A wearable leg seat is towed along by the wearer's shoe through a link of adjustable length. This is the link's outer half for the right leg. It hangs on the seat's lower leg, and a bar slides in its free end.

Datum: the pivot axis, in the middle between two ears.
- The ears are 14.7 mm apart inside. The pivot is a 4 mm rivet in two flanged bushes (4 × 5.5 × 4 mm, flange 9.5 × 0.75 mm).
- The bar is 18.4 mm high and 9 mm wide. Its middle lies 3 mm toward the other leg, and it starts 77, 92 or 107 mm from the pivot.
- A sprung button in the bar's underside, 8 mm from its start, has a nose that measures 8.6 mm along the link. It is released from below with a fingertip.
- A 3 × 8 mm spring pin, 131 mm out, must keep the bar from falling out.
- Pull or push when tripping: 50 N.
- 20,000 a year, light, for dry indoor use.

One moulding in PA6-GF30 gives the pivot, guide and lock holes together. The load is small, so low weight and an easy sliding fit set the sizes.

The root is only 9 mm wide and fits between the ears. Bosses bring it to 12.8 mm over the bush seats; with the flanges, 0.2 mm of play a side remains. From 26 mm out the body is 15 mm wide and 24.5 mm high, set over by 3 mm for the bar.

The bore is 18.8 by 9.4 mm and runs from 74 to 140 mm. Its corners are straight, so the play is the same at every length, and the flats between them are drafted so that the core draws. At the longest setting 33 mm of bar is still guided.

Three 9 mm holes underneath, at 85, 100 and 115 mm, have shallow dishes for the fingertip. A boss 1.5 mm high lengthens the spring pin's seat. Root and closed end are cored from below to 1.9 mm walls.

The part in build123d (millimetres):

```python
"""Right link tube."""

import math
from functools import cache
from build123d import *

DRAFT = 0.6
PLAY = 0.2  # a side, in moulded guides
LEAD = 0.4  # lead-in chamfers
SMALL_PIN_D = 3
LINK_BUSH = dict(bore=4, outer=5.5, length=4, flange=9.5, thick=0.75)
SHANK_DRAFT = 0.52
LEG_W = 21
LEG_WALL, CHANNEL_TOP = (2.6, 4.2), 130  # the channel's walls thicken from the foot up, as the moment grows
EAR_Z = 45
LINK_PITCH, LINK_STEPS = 15, 3  # three lengths
TUBE_START, TUBE_END, TUBE_H, TUBE_W, TUBE_EDGE, TUBE_FLOOR, TUBE_RELIEF = 26, 140, 24.5, 15, 1.5, 74, 0.7
ROOT_W, ROOT_BOSS, ROOT_WALL = 9, 10, 1.9
LINK_OFFSET = (TUBE_W - ROOT_W) / 2  # the tube is set toward the other leg
BAR_H = 18.4
BAR_W = 9
LINK_LOCK_X, LINK_GUARD_X, LINK_HOLE, FINGER_DISH, GUARD_BOSS = 85, 131, 9, (11.4, 1), (7, 1.5)


def tan(a):
    return math.tan(math.radians(a))


LINK_BORE = (BAR_H + 2 * PLAY, BAR_W + 2 * PLAY)


def leg_room(z):
    """Half the width of the lower leg's channel, at its open front."""
    return LEG_W / 2 - LEG_WALL[0] - (LEG_WALL[1] - LEG_WALL[0]) * z / CHANNEL_TOP


EAR_ROOM = leg_room(EAR_Z)
ROOT_HALF = EAR_ROOM - PLAY - LINK_BUSH["thick"]


def outline(*corners):
    """A sketch through corners (x, y) or (x, y, radius)."""
    with BuildSketch() as sketch:
        with BuildLine():
            Polyline([c[:2] for c in corners], close=True)
        make_face()
        for x, y, r in (c for c in corners if len(c) > 2):
            fillet(sketch.vertices().sort_by_distance((x, y, 0))[0], r)
    face = sketch.face()
    return Sketch([face if face.normal_at().Z > 0 else -face])


def slab(side_view, half, *slopes):
    """A side view (x, z) made 2 x half wide at the origin. Each slope (by x, by z) is a pair of drafted flanks."""
    with BuildPart() as part:
        with BuildSketch(Plane.XZ):
            add(side_view)
        extrude(amount=half + 8 * bool(slopes), both=True)
        for by_x, by_z in slopes:
            for side in (1, -1):
                split(bisect_by=Plane((0, side * half, 0), z_dir=(by_x, -side, by_z)))
    return part.part


def tapered(sketch, plane, depth, taper=DRAFT):
    with BuildPart() as part:
        with BuildSketch(plane):
            add(sketch)
        extrude(amount=depth, taper=taper)
    return part.part


def pad_of(width, height, radius=0, at=(0, 0)):
    with BuildSketch() as sketch:
        with Locations(at):
            RectangleRounded(width, height, radius) if radius else Rectangle(width, height)
    return sketch.sketch


def rod(d, start, end, taper=0):
    """A pin, boss or cored hole, d across at its start."""
    way = Vector(end) - Vector(start)
    with BuildPart() as part:
        with Locations(Plane(start, z_dir=way)):
            if taper:
                Cone(d / 2, d / 2 - way.length * tan(taper), way.length, align=(Align.CENTER, Align.CENTER, Align.MIN))
            else:
                Cylinder(d / 2, way.length, align=(Align.CENTER, Align.CENTER, Align.MIN))
    return part.part


def pin_hole(d, x, z, floor, mouth, reach=0.5):
    """A cross hole from y = floor to y = mouth, where it has a lead-in. Its core pin reaches on beyond the mouth."""
    depth, way = abs(mouth - floor), math.copysign(1, mouth - floor)
    with BuildPart() as hole:
        with BuildSketch(Plane((x, mouth, z), z_dir=(0, 0, way), x_dir=(1, 0, 0))):
            add(outline((0, -depth), (d / 2, -depth), (d / 2, -LEAD), (d / 2 + LEAD + 0.3, 0.3), (d / 2 + LEAD + 0.3, reach), (0, reach)))
        revolve(axis=Axis((x, 0, z), (0, 1, 0)))
    return hole.part


def flank_edges(part):
    """The edges round the two flanks of a slab."""
    return ShapeList(e for f in part.faces() if abs(f.normal_at().Y) > 0.99 for e in f.outer_wire().edges())


LINK_HOLES = [LINK_LOCK_X + k * LINK_PITCH for k in range(LINK_STEPS)]


def tube_room(end=TUBE_END):
    """A straight guide at the corners, with drafted flats between them."""
    height, width = LINK_BORE
    plane = Plane((TUBE_FLOOR, LINK_OFFSET, 0), x_dir=(0, 1, 0), z_dir=(1, 0, 0))
    with BuildPart() as room:
        add(tapered(pad_of(width, height), plane, end - TUBE_FLOOR, 0))
        add(tapered(pad_of(width + 2 * TUBE_RELIEF, height - 5), plane, end - TUBE_FLOOR, -SHANK_DRAFT))
        add(tapered(pad_of(width - 3.4, height + 2 * TUBE_RELIEF), plane, end - TUBE_FLOOR, -SHANK_DRAFT))
    return room.part


def tube_holes(reach=3):
    """The button's holes lie in dishes that take a finger tip."""
    (dish_d, dish_depth), low = FINGER_DISH, -TUBE_H / 2
    with BuildPart() as holes:
        for x, d in [(x, LINK_HOLE) for x in LINK_HOLES] + [(LINK_GUARD_X, SMALL_PIN_D)]:
            add(rod(d, (x, LINK_OFFSET, 0.5 - LINK_BORE[0] / 2), (x, LINK_OFFSET, low - reach)))
        for x in LINK_HOLES:
            add(rod(dish_d, (x, LINK_OFFSET, low), (x, LINK_OFFSET, low - reach)))
            with Locations((x, LINK_OFFSET, low + dish_depth / 2)):
                Cone(dish_d / 2, LINK_HOLE / 2, dish_depth)
    return holes.part


def root_pocket(reach=1):
    """Cores out the root, and the tube up to its bore, from below."""
    r, low = TUBE_H / 2 - ROOT_WALL, -TUBE_H / 2 - reach
    lean, start, end, opening = (r - low) * tan(DRAFT), TUBE_START + ROOT_WALL, TUBE_FLOOR - ROOT_WALL, (0, -tan(DRAFT))
    with BuildPart() as pockets:
        add(slab(outline((-r - lean, low), (TUBE_START - 1 + lean, low), (TUBE_START - 1, r, 1), (-r, r, r - 0.5)), ROOT_W / 2 - ROOT_WALL, opening))
        with Locations((0, LINK_OFFSET, 0)):
            add(slab(outline((start - lean, low), (end + lean, low), (end, r, 1), (start, r, 1)), TUBE_W / 2 - ROOT_WALL, opening))
    return pockets.part


@cache
def make_right_link_tube():
    middle = Plane.XZ.offset(-LINK_OFFSET)
    with BuildSketch() as root:
        with Locations((TUBE_START / 2 + 2, 0)):
            SlotCenterToCenter(TUBE_START + 4, TUBE_H)
        split(bisect_by=Plane.YZ.offset(TUBE_START + 1), keep=Keep.BOTTOM)
    body = pad_of(TUBE_END - TUBE_START, TUBE_H, at=((TUBE_END + TUBE_START) / 2, 0))
    with BuildSketch() as whole:
        add([root.sketch, body])
    with BuildPart() as tube:
        add(tapered(whole.sketch, middle, TUBE_W / 2))
        add(tapered(body, middle, -TUBE_W / 2))
        fillet(flank_edges(tube.part).filter_by(lambda e: abs(e.center().Y - LINK_OFFSET) > 5 and TUBE_END - 1 > e.center().X and abs(e.center().X - TUBE_START) > 1), TUBE_EDGE)
        add(tapered(root.sketch, middle, LINK_OFFSET - ROOT_W / 2))
        for y in (1, -1):
            add(rod(ROOT_BOSS, (0, y * ROOT_W / 2, 0), (0, y * ROOT_HALF, 0), 2))
        add(rod(GUARD_BOSS[0], (LINK_GUARD_X, LINK_OFFSET, 1 - TUBE_H / 2), (LINK_GUARD_X, LINK_OFFSET, -GUARD_BOSS[1] - TUBE_H / 2)))
        add(root_pocket(), mode=Mode.SUBTRACT)
        for side in (1, -1):
            add(pin_hole(LINK_BUSH["outer"], 0, 0, 0, side * ROOT_HALF), mode=Mode.SUBTRACT)
        add(tube_room(), mode=Mode.SUBTRACT)
        add(tube_holes(), mode=Mode.SUBTRACT)
    return tube.part


result = make_right_link_tube()
```
